One pin a robot, 1,000 a year, joins the balancer's rod end to the lower arm and carries up to 52 kN across its axis, in coolant spray. Measured from the floor of the arm's blind bore, that bore is 50.00 mm in diameter up to 56 mm; an open slot follows up to 124 mm, then a 76.00 mm bore to the arm's outer face at 158 mm, and the floor has an M16 thread on the axis. The rod end sits in the slot with its roller bearing (50 mm bore, 23 mm wide) centred at 90 mm and a 50 mm lip seal on each side that rubs on the pin; the pin must go in without force on the rollers, and come out again years later from the outer side only. The balancer's springs pull on the rod end with 30 kN even when the arm stands upright; in that pose, three M16 jack screws through the balancer's end plate, under its end cap, must take the pull off the pin before it goes in or comes out.

Between the middles of its two supports, 110 mm apart, the pin bends under 52 kN × 59 × 51 / 110 = 1.42 kN m. A 50 mm shank with a 17.5 mm hole then sees 118 MPa, which is easy for 42CrMo4.

I turn it, harden the shank by induction for the seal lips, and grind it to 49.98 mm. Once the jack screws hold the springs, it slides with 0.02 mm of play through bearing and blind bore by hand, led by a cone 2 mm off the radius and 5.5 mm long. Only the head, 76.02 mm across and 34 mm long, grips its bore, and it does so clear of the bearing.

The seals set the size of that cone. A 1.5 mm chamfer at 45 degrees would leave the end 47 mm across, where a 50 mm lip wants 15 to 30 degrees and at most 46.5 mm; the inner lip faces the pin as it comes in, and could fold or be cut. The cone starts at 46 mm and slopes at 20 degrees. Once the shank is ground, I round both edges of the cone and polish it. The model below doesn't include the jack screws.

The 17.5 mm hole does two jobs. It passes a long M16 screw into the arm, which draws the head home and holds it. It is also the core size for M20, so the outer 30 mm are tapped for a puller. The head stays soft for that thread.

The part in build123d (millimetres):

```python
"""Eye pin."""

import functools
import math
from typing import NamedTuple
from build123d import *

X, Y, Z = Vector(1, 0, 0), Vector(0, 1, 0), Vector(0, 0, 1)
ORIGIN = Vector(0, 0, 0)
CUT = Mode.SUBTRACT
SLIDE = 0.02  # play of a bearing's ring or a pin that goes home by hand
PITCH = {3: 0.5, 4: 0.7, 5: 0.8, 6: 1, 8: 1.25, 10: 1.5, 12: 1.75, 16: 2, 20: 2.5, 24: 3}
HUB_END = -258


def on(at=ORIGIN, way=Z, turn=0):
    """The plane through a point that faces a way."""
    across = Y if abs(way.X) > 0.9 else (X - way * way.X).normalized()
    return Plane(Vector(at), x_dir=across.rotate(Axis(ORIGIN, way), turn), z_dir=way)


def outline(corners, plane=Plane.XY, r=0):
    """A closed sketch through corners (u, v) or (u, v, radius); a single one is the centre of a circle."""
    if len(corners) == 1:
        with BuildSketch(plane) as disc:
            with Locations(tuple(corners[0][:2])):
                Circle(corners[0][2])
        return disc.sketch
    bends = []
    for before, corner, after in zip([corners[-1], *corners], corners, [*corners[1:], corners[0]]):
        p, radius = Vector(corner[:2]), corner[2] if len(corner) > 2 else r
        a, b = (Vector(before[:2]) - p).normalized(), (Vector(after[:2]) - p).normalized()
        half = math.radians(a.get_angle(b)) / 2
        back = radius / math.tan(half)
        bends.append((p + a * back, p + (a + b).normalized() * (radius / math.sin(half) - radius), p + b * back) if radius else (p,))
    return joined(bends, plane)


def joined(bends, plane):
    with BuildSketch(plane) as sketch:
        with BuildLine():
            for bend, following in zip(bends, [*bends[1:], bends[0]]):
                if len(bend) == 3:
                    ThreePointArc(*bend)
                if (following[0] - bend[-1]).length > 1e-6:
                    Line(bend[-1], following[0])
        make_face()
    return sketch.sketch


def turned(profile, at=ORIGIN, way=Z, mode=Mode.ADD):
    """Revolves a profile of (radius, height) or (radius, height, corner radius) about the line through a point."""
    across = on(at, way).x_dir
    return revolve(outline(profile, Plane(Vector(at), x_dir=across, z_dir=across.cross(way))), Axis(at, way), mode=mode)


def sleeve(bore, outside, z0, z1, lead=0.0):
    """The profile of a ring or pin, with its edges broken by lead."""
    a, b = bore / 2, outside / 2
    rim = [(b - lead, z0), (b, z0 + lead), (b, z1 - lead), (b - lead, z1)] if lead else [(b, z0), (b, z1)]
    return [*rim, *([(a + lead, z1), (a, z1 - lead), (a, z0 + lead), (a + lead, z0)] if lead and bore else [(a, z1), (a, z0)])]


class Holes(NamedTuple):
    """Holes from points against the way: "through", "blind", "tap", "ream", "spot" for a counterbore, or "duct", which ends in the drill's point."""
    kind: str
    points: list
    way: Vector
    d: float
    depth: float
    fine: float = 0

    @property
    def pitch(self):
        return self.fine or PITCH[self.d]

    @property
    def drilled(self):
        """Diameter and depth of the drill that goes first."""
        return {"tap": lambda: (round(self.d - self.pitch + 0.01, 1), self.depth + 2 * self.pitch), "ream": lambda: (self.d - 0.2, self.depth),
                "through": lambda: (self.d, self.depth + 0.5)}.get(self.kind, lambda: (self.d, self.depth))()

    def cutters(self):
        core, deep = self.drilled
        wall = [(self.d / 2, -self.depth), (core / 2, -self.depth), (core / 2, -deep)] if self.kind == "tap" else [(self.d / 2, -deep)]
        cutter = lathed(((0, 0.5), (self.d / 2, 0.5), *wall, (0, -deep - 0.3 * core * (self.kind == "duct"))))
        return [on(p, self.way) * cutter for p in self.points]


@functools.cache
def lathed(profile):
    with BuildPart() as piece:
        turned(list(profile))
    return piece.part


def machine(features):
    """Cuts seats, lands and holes."""
    add([solid for feature in features for cutter in feature.cutters() for solid in cutter.solids()], mode=CUT)


BEARINGS = {  # bore, outside, width, grams
    "Bearing 61826": ("deep groove ball bearing 61826", 130, 165, 18, 930), "Bearing 22210": ("spherical roller bearing 22210", 50, 90, 23, 630),
    "Bearing 32928": ("taper roller bearing 32928", 140, 190, 32, 2550), "Bearing 32924": ("taper roller bearing 32924", 120, 165, 29, 1800),
    "Bearing 30205": ("taper roller bearing 30205", 25, 52, 16.25, 150), "Bearing CRB11020": ("crossed roller bearing CRB 11020, full complement, preloaded", 110, 160, 20, 1560),
    "Bearing 61920": ("deep groove ball bearing 61920-2RS", 100, 140, 20, 830)}
EYE_PIN_Y = (-100, HUB_END)
EYE_PIN_LENGTH, EYE_PIN_HEAD = EYE_PIN_Y[0] - EYE_PIN_Y[1], 76
PULLER_THREAD = Holes("tap", [Z * EYE_PIN_LENGTH], Z, 20, 30)  # in the soft head: a puller's M20 spindle draws the pin
EYE_PIN_R = (BEARINGS["Bearing 22210"][1] - SLIDE) / 2  # the hardened shank slides through the bearing, so no pressing force passes its rollers
EYE_PIN_LEAD = (2, 5.5)  # the cone that leads the pin into its lip seals, polished and with rounded edges: off the radius, and along it
EYE_PIN = [(8.75, 0), (EYE_PIN_R - EYE_PIN_LEAD[0], 0, 1), (EYE_PIN_R, EYE_PIN_LEAD[1], 2), (EYE_PIN_R, EYE_PIN_LENGTH - 34), *sleeve(17.5, EYE_PIN_HEAD + 0.02, EYE_PIN_LENGTH - 34, EYE_PIN_LENGTH, 1)[:4], (8.75, EYE_PIN_LENGTH)]

with BuildPart() as pin:
    turned(EYE_PIN)
    machine([PULLER_THREAD])

result = pin.part
```
